- Lines one ear of the hinge on which a drone's arm folds. Each hinge has two ears, with one bush in each.
- Datum: the ear's outer face, on the pivot's axis.
- The ear is glass-filled nylon, 5.1 mm thick, with an 8.0 mm hole.
- An M5 bolt runs through both ears. Its 8.5 mm head, or its lock nut, pulls toward the ear and sets the hinge's friction.
- Motion: 144 degrees, by hand, a few times a day.
- Load: about 150 N sideways while the unlocked arm hangs out. In flight another joint carries the arm.
- Dust and spray, no grease.
- 16,000 a year.

The bolt mustn't wear the nylon, and its pull needs a face to bear on. Free-cutting brass runs dry on a steel bolt, doesn't rust and turns quickly from bar, which matters at 16,000 a year.

The bore is 5.1 mm, 0.1 mm over the bolt. At 150 N the bolt presses on it with 150 / (5 x 5) = 6 MPa. The body is 5 mm long, so it ends just inside the 5.1 mm ear and can't rub on the part that swings. It measures 8.08 mm over its knurl, for a press fit in the 8 mm hole, and a 0.3 mm chamfer leads it in.

The flange is 11 mm across and 0.8 mm thick. Without it the 8.5 mm bolt head would bear almost wholly on the bush's end and push it through the ear.

The part in CadQuery (millimetres):

```python
"""Pivot bush."""

import cadquery as cq

BUSH_D, BUSH_BORE, BUSH_L, BUSH_PRESS, BUSH_LEAD, BUSH_FLANGE = 8, 5.1, 5, 0.08, 0.3, (11, 0.8)


def make_pivot_bush():
    """Knurled; its flange takes the bolt's pull to the ear."""
    r, (flange, t) = (BUSH_D + BUSH_PRESS) / 2, BUSH_FLANGE
    return (
        cq.Workplane("XZ")
        .polyline([
            (BUSH_BORE / 2, -t),
            (flange / 2, -t),
            (flange / 2, 0),
            (r, 0),
            (r, BUSH_L - BUSH_LEAD),
            (r - BUSH_LEAD, BUSH_L),
            (BUSH_BORE / 2, BUSH_L),
        ])
        .close()
        .revolve(360, (0, 0, 0), (0, 1, 0))
    )


result = make_pivot_bush()
```
